The hood over a vehicle's battery and controls is welded from 2 mm sheets and ground flush before painting. This part closes its right flank. Heights are from the floor, lengths from the vehicle's nose, widths from its centre line, all to outer faces.

- The flank leans inward by 2.25°, from 470 at its lower edge, 482 high, to the flat roof at 1,455.
- In front it meets a corner sheet in a crease that runs from 302 at the bottom to 322 at 1,406 high.
- From there it follows the operator panel's slope, 48° from level, which turns into the roof with a 60 mm outside radius.
- At the rear it ends against a cover at 873.
- A latch keeper is welded on outside, 1,035 high, near 763. A stiffening rim runs along the lower edge.
- People lean on the hood; no sharp edge may remain at the roof.
- No access is needed on this side.
- 20 a year.

All the neighbours are 2 mm sheet, so this one is too. Equal thickness lets the seams be welded edge to edge and ground flush. DC01 rolls cleanly and takes paint well.

The main choice is where the roof's seam lies. I roll the upper edge of this sheet to a 20 mm outside radius, so that it turns over into the roof. The seam then lies on the flat top, about 19 mm in from the corner. A grinder reaches it there, and the edge that people lean on is smooth, unbroken sheet.

The front crease stays a plain welded corner, for which a straight cut edge is enough. The upper front corner is cut to the panel's slope and its curve into the roof. The roll does not round this edge: from 322 to about 390 the sheets meet at up to 88°, and a weld ground flush there leaves a sharp corner at the roof. I therefore have that weld ground to a 2 mm radius before painting. Both sheets end square there and touch only along their inner edges, so the weld has to fill the open corner between them down to that line. The radius is centred on the same line and meets both outer faces just where the sheets end. It takes nothing off this sheet, whose cut edge stays square, and leaves the weld 2 mm thick like its neighbours.

As no access is needed, the flank has no openings. The part takes one laser cut, one rolled edge and one trim, and the closed sheet stays stiff behind the latch keeper. The roll ends right at the seam, which leaves the tool no flat to hold. The blank therefore gets a strip of 30 mm beyond it, which is trimmed off after rolling.

CAD program (CadQuery, mm):

```python
"""Hood right side."""

import math
import cadquery as cq


def sin(degrees):
    return math.sin(math.radians(degrees))


def cos(degrees):
    return math.cos(math.radians(degrees))


def tan(degrees):
    return math.tan(math.radians(degrees))


TOWER_END = 875
FLAT_HALF = 236
FACET_ANGLE = 32
HOOD_Y, HOOD_Z, HOOD_HALF, ROOF_Z, HOOD_T, LEAN = 156, 482, 470, 1455, 2, 2.25
BROW_Z, SLOPE, HOOD_EDGE_R, ROOF_R = 1255, 48, 20, 60
COVER_T = 2
HOOD_END = TOWER_END - COVER_T


def hood_planes():
    """The inner faces of the sheets."""
    outer = {
        "slope": ((0, HOOD_Y + (BROW_Z - HOOD_Z) * tan(LEAN), BROW_Z), (0, -sin(SLOPE), cos(SLOPE))),
        "roof": ((0, 0, ROOF_Z), (0, 0, 1)),
        "right corner": (
            (-FLAT_HALF, HOOD_Y, HOOD_Z),
            (-sin(FACET_ANGLE) * cos(LEAN), -cos(FACET_ANGLE) * cos(LEAN), sin(LEAN)),
        ),
        "right side": ((-HOOD_HALF, 0, HOOD_Z), (-cos(LEAN), 0, sin(LEAN))),
    }
    return {
        name: (cq.Vector(*point) - cq.Vector(*normal) * HOOD_T, cq.Vector(*normal))
        for name, (point, normal) in outer.items()
    }


HOOD_EDGES = [
    ("slope", "roof", ROOF_R),
    ("right corner", "slope", HOOD_EDGE_R),
    ("right side", "roof", HOOD_EDGE_R),
]


def wedge(first, second, r):
    """All that lies behind two planes and the rounded edge between them."""
    (p, n), (q, m) = first, second
    axis = n.cross(m)
    edge = (m.cross(axis) * p.dot(n) + axis.cross(n) * q.dot(m)) * (1 / axis.Length**2)
    angle = math.degrees(n.getAngle(m))
    t = r * tan(angle / 2)
    return (
        cq.Workplane(cq.Plane(origin=edge, xDir=n, normal=axis))
        .moveTo(0, -3000)
        .lineTo(0, -t)
        .tangentArcPoint((-t * sin(angle), t * cos(angle)), relative=False)
        .lineTo(-3000 * sin(angle), 3000 * cos(angle))
        .lineTo(-4000, -3000)
        .close()
        .extrude(2000, both=True)
    )


def hood_room():
    """The room inside the hood: what lies behind its rounded edges."""
    planes = hood_planes()
    room = cq.Workplane("XY", origin=(0, 100, HOOD_Z)).box(
        1000, HOOD_END - 100, 1500 - HOOD_Z, centered=(True, False, False)
    )
    for first, second, r in HOOD_EDGES:
        room = room.intersect(wedge(planes[first], planes[second], r - HOOD_T))
    return room


# The cut edges stay square: along the panel's slope and its curve, the weld fills the open corner and is ground to a 2 mm radius
room = hood_room()
flat = room.faces("<X").val()
bend = room.faces("%CYLINDER").faces("<X").val()

side = cq.Workplane(obj=cq.Solid.extrudeLinear(flat, flat.normalAt() * HOOD_T))
side = side.union(cq.Workplane(obj=bend.thicken(HOOD_T)))

result = side
```
